The drone's battery drops down a well through the front block and needs something to stand on below it. Take the block's underside as zero height, and the middle of the well as centre.

The pack is 152 wide (x) by 90 (y), weighs 4.2 kg, and its underside must come to rest 30 mm below zero. The well gives it 1 mm of play, but widens on the way down to about 78.2 mm either side of centre at the underside. Nothing may catch the pack there as it drops. Four M4 inserts face down in the block at x = ±82.5, y = ±28. The sockets of the front legs lie on the same underside, one on each side: their flanges are 7 mm thick and begin 87.8 mm from centre, from y = -11 to y = 45 (y runs to the rear).

At full thrust without its hose, the drone pulls 588 N on 17.2 kg, so the pack presses down with about 145 N. Water runs down the well and must get out. We build 100 a year.

At 100 a year, a basket with openings on several faces is a job for laser-sintered nylon, which needs no tool.

The tray is 35 mm deep with 3 mm walls, which thin to 1 mm at the mouth, and a 5 mm floor. Six windows in the floor let water out and leave bars 10 and 12 mm wide between them. If the two 10 mm bars alone carried the 145 N over the 92 mm span, each would see 72 × 92/8 = 830 N mm on 42 mm³, or 20 MPa, under half of what the nylon bears. The front and back walls are a lattice of triangles with struts about 4 mm wide, which saves mass and drains too.

The mouth flares by 2 mm a side to 79 mm from centre, wider than the well above it, so the pack meets no ledge. The outside corners are rounded by only 1 mm, which leaves 1 mm of wall round the mouth's square corners too; a 3 mm rounding would leave 0.17 mm there, too thin to sinter. Four 10 mm pillars merge with the end walls and carry long M4 screws from below, so the screws press on solid nylon through the full height. Left round, the two rear pillars would reach 87.5 mm from centre and clear the leg sockets by only 0.3 mm, which the usual ±0.3 mm of sintered parts can use up. The pillars' outer sides are therefore flattened to 87 mm from centre: that gives 0.8 mm of room and leaves 2.2 mm beside the screw holes. All four have the flat, so the tray fits either way round.

CAD program (build123d, mm):

```python
"""Battery tray. Its mouth is wider than the well above it, and leads the pack down to the floor.
Drawn in the aircraft's axes: the block's underside is at z = 375, and the middle of the well at x = 0, y = -138."""

import math
from build123d import *

WALL = 3
DRAFT = 1
BELLY_Z = 375
BATTERY_Y = -138
BATTERY_W = 152
BATTERY_D = 90
BATTERY_Z = 345
BATTERY_PLAY = 1
WELL_HALF, WELL_FRONT, WELL_BACK = BATTERY_W / 2 + BATTERY_PLAY, BATTERY_Y - BATTERY_D / 2 - BATTERY_PLAY, BATTERY_Y + BATTERY_D / 2 + BATTERY_PLAY
TRAY_T, TRAY_POSTS = 5, [(x, BATTERY_Y + y) for x in (-82.5, 82.5) for y in (-28, 28)]
TRAY_WINDOW_W, TRAY_WINDOW_PITCH, TRAY_WINDOW_Z = 20, 15, (350, 366)
MOUTH_FLARE = 2
TRAY_POST_FLAT = 87  # from the centre; the leg sockets begin at 87.8
CLEARANCE = {3: 3.4, 4: 4.5, 5: 5.5, 6: 6.6}
ON_END = (Align.CENTER, Align.CENTER, Align.MIN)
Z = Vector(0, 0, 1)


def aim(at, way, out=None):
    """A place whose z points along way and, if given, whose x along out."""
    return Location(Plane(origin=at, x_dir=out, z_dir=way))


def block(xs, ys, zs, mode=Mode.ADD):
    with Locations((min(xs), min(ys), min(zs))):
        Box(*[max(v) - min(v) for v in (xs, ys, zs)], align=Align.MIN, mode=mode)


def rod(at, way, d, length, mode=Mode.ADD):
    with Locations(aim(at, way)):
        Cylinder(d / 2, length, align=ON_END, mode=mode)


def bore(at, way, d, length):
    rod(at, way, d, length, Mode.SUBTRACT)


def rise(degrees):
    return math.tan(math.radians(degrees))


def drafted(xs, ys, z0, z1, draft=DRAFT, mode=Mode.ADD):
    """A block with this plan at z0, which grows by its draft toward z1."""
    sizes = ((z0, 0), (z1, abs(z1 - z0) * rise(draft)))
    add(faceted([(x, y, z) for z, by in sizes for x in (min(xs) - by, max(xs) + by) for y in (min(ys) - by, max(ys) + by)]), mode=mode)


def outline(points, inset=0, plane=Plane.XY):
    """A closed polygon as a sketch, drawn in by inset."""
    turn = sum(a[0] * b[1] - a[1] * b[0] for a, b in zip(points, [*points[1:], points[0]]))
    with BuildSketch(plane) as flat:
        Polygon(*(points if turn > 0 else points[::-1]), align=None)
        if inset:
            offset(amount=-inset, kind=Kind.INTERSECTION)
    return flat.sketch


def faceted(corners, wall=0, open_way=0):
    """The convex body through these corners; with wall, the room inside it, which runs out through the top (1) or bottom (-1)."""
    with BuildPart() as body:
        ConvexPolyhedron(corners, align=None)
    if not wall:
        return body.part
    with BuildPart() as room:
        block(*[(min(v) - 10, max(v) + 10) for v in zip(*corners)])
        for face in body.faces():
            if face.normal_at().Z * open_way < 1e-6:
                split(bisect_by=Plane(face).offset(-wall), keep=Keep.BOTTOM)
    return room.part


half_x, half_y = WELL_HALF + WALL, BATTERY_D / 2 + BATTERY_PLAY + WALL
floor = BATTERY_Z - TRAY_T
with BuildPart() as tray:
    with BuildSketch(Plane.XY.offset(floor)):
        with Locations((0, BATTERY_Y)):
            RectangleRounded(2 * half_x, 2 * half_y, WALL - MOUTH_FLARE)  # keeps the mouth's corners as thick as its walls
    extrude(amount=BELLY_Z - floor)
    for x, y in TRAY_POSTS:
        rod((x, y, floor), Z, 10, BELLY_Z - floor)
    for x in (-1, 1):  # flats on the pillars, clear of the leg sockets
        block((x * TRAY_POST_FLAT, x * (TRAY_POST_FLAT + 3)), (WELL_FRONT, WELL_BACK), (floor, BELLY_Z), Mode.SUBTRACT)
    with BuildSketch(Plane.XY.offset(floor)):
        with Locations((0, BATTERY_Y)):
            with GridLocations(48, 42, 3, 2):
                RectangleRounded(38, 30, 6)
    extrude(amount=TRAY_T, mode=Mode.SUBTRACT)
    block((-WELL_HALF, WELL_HALF), (WELL_FRONT, WELL_BACK), (BATTERY_Z, BELLY_Z), Mode.SUBTRACT)
    drafted((-WELL_HALF, WELL_HALF), (WELL_FRONT, WELL_BACK), BELLY_Z - MOUTH_FLARE / rise(10), BELLY_Z, 10, Mode.SUBTRACT)
    with BuildSketch(Plane.XZ.offset(-BATTERY_Y)):  # a lattice of windows in the front and the back
        for k in range(-4, 5):
            low, high = TRAY_WINDOW_Z[::(-1) ** abs(k)]
            add(outline([(k * TRAY_WINDOW_PITCH + x, z) for x, z in ((-TRAY_WINDOW_W / 2, low), (TRAY_WINDOW_W / 2, low), (0, high))]))
    extrude(amount=half_y, both=True, mode=Mode.SUBTRACT)
    for x, y in TRAY_POSTS:
        bore((x, y, floor), Z, CLEARANCE[4], BELLY_Z - floor)

result = tray.part
```
